The top level of a small video-flown multirotor holds its flight controller and, on rubber balls, a shelf for a recording camera. Places are in mm, forward of the middle motors' line and to each side of the centre line.

- It is screwed with M3 to six standoffs at (69.5, ±26.5), (28.5, ±51) and (−22, ±29.5).
- Flight controller: 36 mm board centred at (4.5, 0), four M3 screws on a 30.5 mm square, leads from below.
- Rubber balls at (75, ±20) and (119.5, 0). Each has a 6.5 mm neck, 1.6 mm long, behind a 9.5 mm flange.
- A 28 mm wide camera case passes through from 97 to 108. It needs a stop at its front face, and a 3 mm pad behind it is squeezed to 2 mm.
- Three aerials leave at the tail and must not be shadowed.
- The loaded shelf weighs 45 g; landings reach 10 g.
- Make 2,000 a year, light and cheap.

The balls' necks are 1.6 mm long, which fixes the thickness. The load is small, 0.045 × 98 = 4.4 N in a landing, so large windows can lighten the deck. FR4 keeps it clear to radio, and routing cuts its windows without tooling.

A 34 mm window lies under the flight controller for its leads. It would cut into the four screw holes, so a pad of 4 mm radius stays round each, leaving 2.4 mm of wall.

The camera window measures 28.3 × 13 mm. The case bears on its front edge, and the pad fills the 2 mm behind.

The balls button into plain 6.5 mm holes. The outline follows the six standoffs, about 164 × 111 mm, and narrows toward the nose round the front ball. Three 5.5 mm holes at the tail take the aerials. Inside corners are 1.3 mm or more, to suit a small cutter.

CAD program (CadQuery, mm):

```python
"""Upper deck."""

import cadquery as cq
from math import cos, radians, sin, tan

PLATE_T = 1.6
M3_HOLE = 3.2
FRONT_ARM = (69.5, 26.5, 58.5)
MIDDLE_ARM = (28.5, 51, 105.5)
REAR_ARM = (-22, 29.5, 147)
ARMS = [(x, side * y, side * angle) for side in (1, -1) for x, y, angle in (FRONT_ARM, MIDDLE_ARM, REAR_ARM)]
CONTROLLER_X = 4.5
DECK_EDGE = [(-40.5, 0, 10), (-31, 12, 10), (-32, 32, 12), (-4, 46.5, 150), (30, 56.5, 16), (52, 47, 90), (73, 33, 80), (93, 27.5, 50), (114, 26.5, 17), (126.5, 7, 22)]
DECK_WINDOWS = [
    [(-17, 31, 2), (-9, 23.5, 6), (18.5, 23.5, 5), (21, 47.5, 2), (2, 41, 100)],
    [(28.5, 19.5, 1.5), (62.5, 29.5, 1.5), (49, 39, 60), (30.5, 46, 7)],
    [(27, 11.5, 1.3), (39, 3, 1.3), (55, 20, 1.3)],
    [(111.5, 5.5, 1.5), (119.5, 8, 1.5), (116, 14, 1.5), (111.5, 13.5, 1.5)],
]
DECK_CENTRE_WINDOWS = [[(44.5, 0, 1.5), (65.5, 22, 1.5)], [(25.5, 5, 1.5), (32.5, 0, 1.5)]]
CONTROLLER_PITCH = 30.5  # the standard square of 36 mm flight controllers, M3
CONTROLLER_WINDOW, CONTROLLER_PAD_R, CONTROLLER_BLEND = 34, 4, 1.5
AERIAL_HOLES_AT, AERIAL_HOLE = [(-27, 0), (-22.5, 17.5)], 5.5
DECK_SLOTS_AT, DECK_SLOT = [(89.5, 19.5), (107, 19.5)], (11.5, 3)
LEAD_HOLES_AT, LEAD_HOLE = [(85, 8)], 7
SHELF_TIE_AT, SHELF_TIE_HOLE = (74.5, 0), 4.5
REAR_DAMPER, FRONT_DAMPER = (75, 20), (119.5, 0)
DAMPER_SEAT = 6.5
CAMERA_X = 102.5
CAMERA_W = 28
CAMERA_DEPTH = 11
CAMERA_SIDE_PLAY, CAMERA_WINDOW_R = 0.3, 1.5
PAD_ROOM = 2  # behind the case, so each pad is squeezed by a third and presses with about 4 N
NEAR = 0.001


def mirrored(points):
    """The right side's counterparts of points or corners on the left; those on the centre line have none."""
    return [(x, -y, *rest) for x, y, *rest in reversed(points) if y]


def both_sides(points):
    return [*points, *mirrored(points)]


def along_arms(distance):
    """The point on each arm's centre line at that distance from its inner screw."""
    return [(x + distance * cos(radians(angle)), y + distance * sin(radians(angle))) for x, y, angle in ARMS]


INNER_SCREWS = along_arms(0)
DAMPERS = both_sides([REAR_DAMPER, FRONT_DAMPER])


def outline(corners):
    """The closed outline through a list of rounded corners."""
    points = [cq.Vector(x, y) for x, y, _ in corners]
    path = cq.Workplane("XY")
    for i, (_, _, r) in enumerate(corners):
        corner = points[i]
        back = (points[i - 1] - corner).normalized()
        ahead = (points[(i + 1) % len(points)] - corner).normalized()
        half = back.getAngle(ahead) / 2
        start = corner + back * (r / tan(half))
        middle = corner + (back + ahead).normalized() * (r / sin(half) - r)
        end = corner + ahead * (r / tan(half))
        path = path.lineTo(start.x, start.y) if i else path.moveTo(start.x, start.y)
        path = path.threePointArc((middle.x, middle.y), (end.x, end.y))
    return path.close()


def window_pairs(windows):
    """Each window of the left side, and its counterpart on the right."""
    return [outline(corners) for window in windows for corners in (window, mirrored(window))]


def camera_window():
    return (
        cq.Workplane("XY", origin=(CAMERA_X - PAD_ROOM / 2, 0, 0))
        .rect(CAMERA_DEPTH + PAD_ROOM, CAMERA_W + CAMERA_SIDE_PLAY)
        .extrude(PLATE_T)
        .edges("|Z")
        .fillet(CAMERA_WINDOW_R)
    )


# the window over the flight controller, with a pad round each of its screws
pads = (
    cq.Workplane("XY")
    .rarray(CONTROLLER_PITCH, CONTROLLER_PITCH, 2, 2)
    .circle(CONTROLLER_PAD_R)
    .extrude(PLATE_T)
)
bay = (
    cq.Workplane("XY")
    .rect(CONTROLLER_WINDOW, CONTROLLER_WINDOW)
    .extrude(PLATE_T)
    .cut(pads)
    .edges("|Z")
    .filter(lambda e: max(abs(e.Center().x), abs(e.Center().y)) > CONTROLLER_WINDOW / 2 - NEAR)
    .fillet(CONTROLLER_BLEND)
)

deck = outline(both_sides(DECK_EDGE)).extrude(PLATE_T)
for window in window_pairs(DECK_WINDOWS) + [outline(both_sides(window)) for window in DECK_CENTRE_WINDOWS]:
    deck = deck.cut(window.extrude(PLATE_T))
slots = cq.Workplane("XY").pushPoints(both_sides(DECK_SLOTS_AT)).slot2D(*DECK_SLOT).extrude(PLATE_T)
deck = deck.cut(bay.translate((CONTROLLER_X, 0, 0))).cut(slots).cut(camera_window())

deck = (
    deck.faces(">Z")
    .workplane(origin=(0, 0, PLATE_T))
    .pushPoints(INNER_SCREWS)
    .hole(M3_HOLE)
    .pushPoints(both_sides(AERIAL_HOLES_AT))
    .hole(AERIAL_HOLE)
    .pushPoints(both_sides(LEAD_HOLES_AT))
    .hole(LEAD_HOLE)
    .pushPoints([SHELF_TIE_AT])
    .hole(SHELF_TIE_HOLE)
    .pushPoints(DAMPERS)
    .hole(DAMPER_SEAT)
    .faces(">Z")
    .workplane(origin=(CONTROLLER_X, 0, PLATE_T))
    .rarray(CONTROLLER_PITCH, CONTROLLER_PITCH, 2, 2)
    .hole(M3_HOLE)
)

result = deck
```
